Underside of a drone arm that folds 128° anticlockwise. Datum: hinge axis; x along arm, z from ground, mm. 400,000 a year.

- **Arm above:** rim at z 14.3. Pod radius 12 at x 33 (rotor axis), flanks closing at 20° to x 15.8; then a channel 7.5 wide, walls 1. Bosses at (23, ±6) end at z 8, for 1.4 screws.
- **Inside the pod:** gear radius 9.5 from z 9.6; shaft head down to z 8.4; motor shaft at x 22 to z 8.7. Cooling air must leave downwards.
- **Lamp:** 3 mm LED at x 13.2, flange at z 14.6, shining down.
- **Hinge:** post 5.5 across up to z 14.3, on a ring 7.6 across up to z 13.2; above, a 4 mm boss; knuckle from z 17.05. Four wires, two 0.8 and two 0.55 thick, pass the boss at -y and must avoid the stop outside it.

One ABS moulding closes pod and channel together, parted at its rim. The pod's floor lies at z 7 to 8, which leaves 0.4 mm under the shaft's head, and its wall is 1.05 mm. Four slots of 10 x 1.2 mm in the floor let the motor's air out.

Towards the hinge the cover becomes a flat strip, 1.05 mm thick, that ends in an eye with a 5.8 mm hole round the post. The eye's underside is at z 13.25, so it can ride on the ring.

On the -y side of the eye stands a curved shroud, from 42° to 135° off the arm. It leaves 1.2 mm to the boss, and there are 2.75 mm between eye and knuckle. The two 0.8 mm wires lie there one above the other, with the two thin ones side by side on top, which takes 1.1 mm of the width and 2.15 mm of the height. The shroud turns with the arm, so the wires never reach the stop.

The lamp sits in a short tube that shades it. A low spigot fits into the channel, and three ribs round the pod's outer end centre it sideways and stop it from moving outwards. Towards the hinge only the two screws hold it: their 1.6 mm holes let it shift by 0.1 mm, less than the 0.15 mm that the eye has round the post.

The part in FreeCAD (millimetres):

```python
"""Gear cover B. For the arms that fold anticlockwise."""

import math
import FreeCAD as App
import Part
from FreeCAD import Vector

WALL = 1.0
DRAFT = 0.7
CORNER_R = 0.6
PLAY = 0.2
HINGE_POST_D = 5.5
KNUCKLE_D, KNUCKLE_Z = 8.2, 17.05
SHROUD_R, SHROUD_ANGLES = 3.2, (42, 135)  # it turns with the arm and keeps the wires out of the open stop
ARM = 33
BEAM_W = 7.5
BEAM_X = 3.4
POD_Z = 7
RIM_Z = 14.3
COVER_WALL = 1.05
POD_R, POD_BACK, POD_FLANK = 12, 15.8, 20
POD_VENTS = 4
POD_VENT_PITCH = 3.4
POD_VENT = (10, 1.2)
COVER_SCREW = (23, 6)
ARM_LAMP_X, ARM_LAMP_Z, SHADE_D, SHADE_Z = 13.2, RIM_Z + 0.3, 5, 9.5
SMALL_HOLE = 1.6
LED_D = 3
SIDES = (1, -1)


def lean(height, draft=DRAFT):
    return abs(height) * math.tan(math.radians(draft))


def bar(x0, x1, y0, y1, z0, z1, draft=DRAFT):
    """A rib or pocket: the rectangle at z0, widening by its draft towards z1."""
    rings = []
    for z, d in ((z0, 0), (z1, lean(z1 - z0, draft))):
        corners = [Vector(x0 - d, y0 - d, z), Vector(x1 + d, y0 - d, z), Vector(x1 + d, y1 + d, z), Vector(x0 - d, y1 + d, z)]
        rings.append(Part.makePolygon(corners + corners[:1]))
    return Part.makeLoft(rings, True, True)


def post(x, y, z0, z1, d, draft=DRAFT):
    """A boss or bore: d across at z0, widening by its draft towards z1."""
    foot, direction = Vector(x, y, z0), Vector(0, 0, z1 - z0)
    if draft:
        return Part.makeCone(d / 2, d / 2 + lean(z1 - z0, draft), abs(z1 - z0), foot, direction)
    return Part.makeCylinder(d / 2, abs(z1 - z0), foot, direction)


def edges_at(part, z):
    """The edges that lie level at height z."""
    return [edge for edge in part.Edges if abs(edge.CenterOfMass.z - z) < 1e-3]


def pod_outline(z, wall):
    """The teardrop at height z, moved inwards by wall."""
    flank = math.radians(POD_FLANK)
    x = POD_BACK + 2
    y = (POD_R - 2 - (ARM - x) * math.sin(flank)) / math.cos(flank)
    side = 90 + POD_FLANK
    middle = (side + 180) / 2
    arcs = []
    for cx, cy, r, angles in (
        (ARM, 0, POD_R - wall, (-side, 0, side)),
        (x, y, 2 - wall, (side, middle, 180)),
        (x, -y, 2 - wall, (180, 360 - middle, 360 - side)),
    ):
        arcs.append([Vector(cx + r * math.cos(math.radians(a)), cy + r * math.sin(math.radians(a)), z) for a in angles])
    edges = []
    for arc, following in zip(arcs, arcs[1:] + arcs[:1]):
        edges.append(Part.Arc(*arc).toShape())
        edges.append(Part.LineSegment(arc[2], following[0]).toShape())
    return Part.Wire(edges)


def pod(z0, z1, wall=0.0):
    """The teardrop of a gear pod, or the room in it, narrowing from z0 to z1."""
    return Part.makeLoft([pod_outline(z0, wall), pod_outline(z1, wall + lean(z1 - z0))], True, True)


def pod_room(z, wall):
    """The room in a pod from its rim to its floor or roof at z, rounded where that meets the wall."""
    room = pod(RIM_Z, z, wall)
    return room.makeFillet(CORNER_R, edges_at(room, z))


def vent(x):
    """A slot through the pod's floor, along y."""
    r = POD_VENT[1] / 2
    y = POD_VENT[0] / 2 - r
    a, b = Vector(x + r, -y, POD_Z), Vector(x + r, y, POD_Z)
    c, d = Vector(x - r, y, POD_Z), Vector(x - r, -y, POD_Z)
    outline = Part.Wire([
        Part.LineSegment(a, b).toShape(),
        Part.Arc(b, Vector(x, y + r, POD_Z), c).toShape(),
        Part.LineSegment(c, d).toShape(),
        Part.Arc(d, Vector(x, -y - r, POD_Z), a).toShape(),
    ])
    return Part.Face(outline).extrude(Vector(0, 0, WALL + 0.1))


def make_gear_cover():
    """For the arms that fold clockwise."""
    cover = pod(RIM_Z, POD_Z)
    cover = cover.makeFillet(0.8, edges_at(cover, POD_Z))

    # the arm's floor, and its eye round the hinge post
    floor = Part.makeBox(POD_BACK + 0.5, BEAM_W, COVER_WALL, Vector(0, -BEAM_W / 2, RIM_Z - COVER_WALL))
    eye = Part.makeCylinder(KNUCKLE_D / 2 + 0.05, COVER_WALL, Vector(0, 0, RIM_Z - COVER_WALL))
    cover = cover.multiFuse([floor, eye]).removeSplitter()

    spigot_half = BEAM_W / 2 - WALL - 0.1  # a low spigot locates the floor in the channel
    cover = cover.fuse(bar(BEAM_X + 0.3, POD_BACK + 0.5, -spigot_half, spigot_half, ARM_LAMP_Z, RIM_Z)).removeSplitter()

    # the wires' shroud
    top, outer = KNUCKLE_Z - 0.05, KNUCKLE_D / 2 + 0.03
    profile = Part.makePolygon([
        Vector(SHROUD_R - 0.05, 0, RIM_Z - 0.1),
        Vector(outer, 0, RIM_Z - 0.1),
        Vector(outer - lean(top - RIM_Z), 0, top),
        Vector(SHROUD_R, 0, top),
        Vector(SHROUD_R - 0.05, 0, RIM_Z - 0.1),
    ])
    shroud = Part.Face(profile).revolve(Vector(0, 0, 0), Vector(0, 0, 1), SHROUD_ANGLES[1] - SHROUD_ANGLES[0])
    shroud.rotate(Vector(0, 0, 0), Vector(0, 0, 1), SHROUD_ANGLES[0])
    cover = cover.fuse(shroud).removeSplitter()

    # the lamp's shade
    cover = cover.multiFuse([
        post(ARM_LAMP_X, 0, SHADE_Z, RIM_Z - 0.5, SHADE_D),
        bar(ARM_LAMP_X, POD_BACK + 0.6, -1.6, 1.6, SHADE_Z + 0.2, RIM_Z - 0.5),
    ]).removeSplitter()
    for tool in (
        post(0, 0, RIM_Z - 2, RIM_Z + 1, HINGE_POST_D + 0.3, 0),
        post(ARM_LAMP_X, 0, RIM_Z + 1, POD_Z, LED_D + PLAY / 2),
        bar(ARM_LAMP_X - 0.6, ARM_LAMP_X + 0.6, -SHADE_D, SHADE_D, SHADE_Z + 1.6, POD_Z),
    ):
        cover = cover.cut(tool)
    cover = cover.cut(pod_room(POD_Z + WALL, COVER_WALL))

    # ribs that centre it in the arm
    rib = bar(POD_R - 2.2, POD_R - WALL - 0.1, -0.55, 0.55, RIM_Z + 0.7, POD_Z + 0.5).fuse(
        bar(POD_R - 1.5, POD_R - 0.6, -0.5, 0.5, RIM_Z - 0.2, POD_Z + 0.6))
    for angle in (-60, 0, 60):
        place = App.Placement(Vector(ARM, 0, 0), App.Rotation(Vector(0, 0, 1), angle))
        cover = cover.fuse(rib.transformed(place.toMatrix()))
    cover = cover.removeSplitter()

    for side in SIDES:
        cover = cover.cut(post(COVER_SCREW[0], side * COVER_SCREW[1], POD_Z - 1, POD_Z + WALL + 0.1, SMALL_HOLE, 0))

    # the way out for the motor's air
    for i in range(POD_VENTS):
        cover = cover.cut(vent(ARM + (i - (POD_VENTS - 1) / 2) * POD_VENT_PITCH))
    return cover.removeSplitter()


result = make_gear_cover().mirror(Vector(0, 0, 0), Vector(0, 1, 0))
Part.show(result)
```
